On a 15 mm gear shaft in a robot's wrist, a ball bearing 15 x 32 x 9 and the hub of a ring gear must be held apart. The gap between the bearing's inner ring and the gear's hub is 12 mm, of which a shim takes a nominal 0.5 mm; the shim sets the gear's mesh. The hub's end is 18 mm across, and its 5 mm keyway cuts right through the wall there. One end screw clamps the whole stack with about 5 kN. The place lies inside a 24 mm bore that turns at a different speed, and nothing may touch it or the bearing's outer ring. It runs in gear oil. One per robot, 3,000 a year.

With the shim taking 0.5 mm, the length is 11.5 mm. I match the gear hub's 18 mm outside, which leaves 3 mm all round to the turning bore and stays on the bearing's inner ring. The bore is 15.1 mm, so the ring slides over the shaft without jamming.

That makes a wall of 1.45 mm. With 0.5 mm chamfers on both edges, a land 0.45 mm wide bears at each end: π × 16.55 × 0.45 = 23 mm². Under 5 kN it sees about 215 MPa. At the gear's end the hub's keyway leaves a tenth of the land without support, which makes it about 237 MPa. C45 carries that; aluminium would be close to its limit and would settle, and the mesh would move.

It is turned from tube, with both ends square to the bore so that the clamped stack doesn't bend the shaft.

The model, in CadQuery:

```python
"""Cross shaft spacer."""

import cadquery as cq

LEAD_IN = 0.5
CROSS_SPACER = (15.1, 18, 11.5)  # bore, outer diameter, length

bore, outer, length = CROSS_SPACER

result = (
    cq.Workplane("XY")
    .circle(outer / 2)
    .circle(bore / 2)
    .extrude(length)
    .edges("%CIRCLE")
    .chamfer(LEAD_IN)
)
```
